- Front fitting of a spray lance: it takes 276 bar water from the lance's inner pipe to a quick-change nozzle holder.
- Datum: the sealing face of the pipe's end fitting, stainless steel. A G1/4 male stud stands 13 mm ahead of it, with a bonded seal 20.6 mm across and 2 mm thick on the face.
- Round this lies the lance's sleeve, 25 mm outside and 23 mm inside. It ends 11 mm ahead of the datum and must not be pressed on.
- The nozzle holder, also stainless, has a G1/4 female thread 13 mm deep, and seals on another such ring.
- The joint is tightened to 20 N m. Meanwhile a 6 mm hexagon key, put in from the front, holds the pipe's fitting.
- Flow: 15 litres a minute, with detergent.
- 150 a year.

Both mating threads are stainless, and stainless on stainless tends to seize. Brass avoids that and turns quickly, so the part is turned from C360 bar.

- A spigot 22.6 mm across reaches 9 mm into the sleeve and centres it. The 25 mm body stays 1 mm off the sleeve's end, so the tightening force goes into the seal.
- The rear port takes the G1/4 stud, and the spigot's end is the seal's face.
- In front are a 21 mm sealing face and a G1/4 stud 12 mm long. With the 2 mm seal it enters the holder by 10 of its 13 mm.
- The water bore is 7 mm. A 6 mm key measures 6.93 mm over its corners, so it just passes.
- Flats 22 mm across take the spanner.

The thinnest section is the relief behind the front thread, 11.2 mm outside. Pressure on the seal's 13.7 mm bore pulls with 4.1 kN: 4,100/60 = 68 MPa, before the tightening force is added. If the holder too is tightened to 20 N m, that force is about 20/(0.2 × 0.01316) = 7,600 N, and at worst the two add up: 11,700/60 = 195 MPa, or about 210 MPa with the twist of tightening. Half-hard C360 typically yields at 310 MPa, but ordinary bar is guaranteed for only some 170. So the bar must be ordered half-hard, with a certified yield of at least 250 MPa.

The model, in build123d:

```python
"""Nose. Z runs forward along the lance, from the back of the 25 mm body, 12 mm ahead of the brief's datum."""

from build123d import *

LEAD_IN = 0.4
WAND_D = 25
LANCE_WALL = 1
WATER_BORE = 7
SPIGOT_PLAY = 0.4  # in a drawn tube's bore
G14 = 13.16
G14_CORE = 11.8
TAP_ROOM = 3
RELIEF = (11.2, 2.5)
NOSE_L, NOSE_AF, NOSE_SPIGOT, NOSE_SOCKET, NOSE_STUD = 16, 22, 10, 14, 12
LOW = (Align.CENTER, Align.CENTER, Align.MIN)
CUT = Mode.SUBTRACT


def turned(*points):
    """A body of revolution about Z from its (radius, z) profile."""
    with BuildPart() as body:
        with BuildSketch(Plane.XZ):
            Polygon(*points, align=None)
        revolve(axis=Axis.Z)
    return body.part


def spanner_flats(across, low, high):
    with BuildPart() as flats:
        with Locations((0, -across, low), (0, across, low)):
            Box(2 * across, across, high - low, align=LOW)
    return flats.part


r, spigot, end, c = WAND_D / 2, (WAND_D - SPIGOT_PLAY) / 2 - LANCE_WALL, NOSE_L + NOSE_STUD, LEAD_IN
port = NOSE_SOCKET - NOSE_SPIGOT
with BuildPart() as nose:
    add(turned((G14 / 2, -NOSE_SPIGOT), (spigot - c, -NOSE_SPIGOT), (spigot, c - NOSE_SPIGOT), (spigot, 0), (r, 0), (r, NOSE_L - 2), (r - 2, NOSE_L),
               (RELIEF[0] / 2, NOSE_L), (RELIEF[0] / 2, NOSE_L + RELIEF[1]), (G14 / 2, NOSE_L + RELIEF[1]), (G14 / 2, end - 1), (G14 / 2 - 1, end), (WATER_BORE / 2, end),
               (WATER_BORE / 2, port + TAP_ROOM), (G14_CORE / 2, port + TAP_ROOM), (G14_CORE / 2, port), (G14 / 2, port)))  # G1/4 port and stud
    add(spanner_flats(NOSE_AF, 3, NOSE_L), mode=CUT)

result = nose.part
```
